Two of these form a folding drone propeller, 585 mm across. Datum: the hinge axis at the root's mid-height; x toward the tip, y forward, z up. The shaft is at x = -31.

- Tip at x = 261.5. Anticlockwise from above, 6,465 rpm, 60 N of lift a blade.
- A steel eye inside the root takes the pull: 2 mm thick, bore 8.1, outside R7.2. Its tang runs to x = 27.5, half width 5.6 falling to 3.6, with holes of 4.4, 3.6 and 3 mm at x = 10.5, 17.5 and 23.5.
- The hinge pin is 7.96 mm; only the eye may touch it.
- Washers, 13 mm across, hold the root at z = ±2.5.
- A hub post stands inboard of x = -10.7.
- It must fold 91° one way and 96° the other, over a motor 70 mm across whose top is at z = -11.2.
- Rain and chemicals; 12,000 a year.

At 12,000 a year a twisted blade is a moulding. Glass-filled nylon, PA6-GF30, is moulded over the steel eye and flows through the tang's holes, which lock the two together.

The pull is about 2 kN. If the nylon in the three holes took it all, in double shear on 65 mm², it would see 31 MPa. The root's own hole is 9 mm, so only steel meets the pin.

The root is 5 mm thick, to fit the washers, and ends at x = -9, short of the post. A raised tongue runs out from it to x = 36 and fades into the blade, which spreads the bending.

The blade is widest, 45 mm, at x = 40 and narrows to about 25 mm near the clipped tip. Its angle falls from 16° to 7°, since the tip moves faster. Thickness falls from 4.3 to 2.1 mm, which keeps mass inboard. The trailing edge is 0.8 mm thick, so that it fills. Root fatigue needs testing.

The model, in build123d:

```python
"""Blade. The pivot is the origin, in the middle of the root; the leading edge is at +Y."""

import math
from build123d import *

PROP_D = 585
PIVOT_X = 31
ROOT_R = 9
ROOT_T = 5
EYE_R, EYE_T, EYE_BORE, ROOT_HOLE_D = 7.2, 2, 8.1, 9
TANG, TANG_HOLES = ((4.5, 5.6), (14, 5.2), (27.5, 3.6)), ((10.5, 4.4), (17.5, 3.6), (23.5, 3))  # distance from the pivot, and half width or diameter
BLADE_L = PROP_D / 2 - PIVOT_X
TRAILING_T = 0.8
TONGUE = ((0, 14, -ROOT_T / 2, ROOT_T / 2), (14, 13, -ROOT_T / 2, ROOT_T / 2), (33, 7, -1.9, 2.5), (36, 3, -1, 1))  # distance from the pivot, width, bottom, top
BLADE_NECK = ((-1, 8.1, 0.2, -8, -0.5, 3.6, 0), (10, 10.6, 0.6, -9.4, -1.6, 3.8, 0.2), (18, 12, 1, -11.4, -3.2, 4, 0.5), (26, 12.9, 1.3, -15, -5.2, 4.2, 0.9), (31, 13.4, 1.4, -19, -6.9, 4.3, 1.2))
BLADE_SPAN = ((40, 14.3, 1.6, -30.7, -11.2, 4.3, 2), (105, 14.3, 1.6, -25.6, -7.9, 3.7, 1.8), (175, 13.6, 1.6, -19, -4.3, 2.9, 1.4), (243, 12.5, 1.6, -12.2, -1.6, 2.1, 1))
BLADE_TIP = ((248, 11.4, 1.6, -11.6, -1.4, 2, 0.9), (257, 7.4, 1.4, -10.7, -1.1, 1.6, 0.6), (BLADE_L, 4.8, 1.2, -6.5, -0.2, 1.2, 0.3))


def tan(angle):
    return math.tan(math.radians(angle))


def both_sides(half):
    """An outline, anticlockwise, from its half at +y, which is given with x rising."""
    return [(x, -y) for x, y in half] + list(half[::-1])


def aerofoil(x, y0, z0, y1, z1, thick, camber):
    """A four-digit aerofoil with a blunt trailing edge."""
    def point(u, side):
        form = 5 * (0.2969 * math.sqrt(u) - 0.126 * u - 0.3516 * u ** 2 + 0.2843 * u ** 3 - 0.1036 * u ** 4)
        half = (thick - 0.4 * TRAILING_T) * form + u * TRAILING_T / 2
        return x, y0 + (y1 - y0) * u, z0 + (z1 - z0) * u + 4 * camber * u * (1 - u) + side * half
    steps = range(-10, 11)
    points = [point((k / 10) ** 2, 1 if k < 0 else -1) for k in steps]
    return Wire([Edge.make_spline([Vector(p) for p in points], parameters=list(steps)), Edge.make_line(points[-1], points[0])])


def blade_root():
    """The root, and the tongue that runs out from it."""
    with BuildPart() as root:
        for z in (-ROOT_T / 2, 0, ROOT_T / 2):
            r = ROOT_R - abs(z) * tan(3)
            with BuildSketch(Plane.XY.offset(z)) as plan:
                Polygon(*both_sides([(-r, 0.58 * r), (0, 1.03 * r), (r, 0.58 * r)]), align=None)
                fillet([v for v in plan.vertices() if abs(v.X) < 1], r)
                fillet([v for v in plan.vertices() if abs(v.X) > r - 1], r / 3)
        loft(ruled=True)
        for x, w, z0, z1 in TONGUE:
            with BuildSketch(Plane.YZ.offset(x)):
                Polygon((-w / 2 + 0.6, z0), (w / 2 - 0.6, z0), (w / 2, 0), (w / 2 - 0.6, z1), (-w / 2 + 0.6, z1), (-w / 2, -0.7), align=None)
        loft(ruled=True)
    return root.part


def blade_lofts():
    """Neck, heel, span and clipped tip."""
    stretches = ((BLADE_NECK, False), ((BLADE_NECK[-1], BLADE_SPAN[0]), True), (BLADE_SPAN, False), ((BLADE_SPAN[-1], *BLADE_TIP), True))
    return [Solid.make_loft([aerofoil(*row) for row in rows], ruled) for rows, ruled in stretches]


def make_blade_eye():
    with BuildPart() as eye:
        with BuildSketch() as plan:
            with Locations(Rot(0, 0, 180)):
                Circle(EYE_R)
            Polygon(*both_sides([(0, TANG[0][1]), *TANG]), align=None)
            fillet([v for v in plan.vertices() if v.X > TANG[-1][0] - 1], 2.5)
            fillet([v for v in plan.vertices() if abs(v.X - TANG[0][0]) < 1], 4)
        extrude(amount=EYE_T / 2, both=True)
        Hole(EYE_BORE / 2)
        for x, d in TANG_HOLES:
            with Locations((x, 0)):
                Hole(d / 2)
    return eye.part


def blade_moulding():
    with BuildPart() as blade:
        for stretch in blade_lofts():
            add(stretch)
        add(blade_root())
    return blade.part


with BuildPart() as blade:
    add(blade_moulding())
    Hole(ROOT_HOLE_D / 2)
    add(make_blade_eye(), mode=Mode.SUBTRACT)

result = blade.part
```
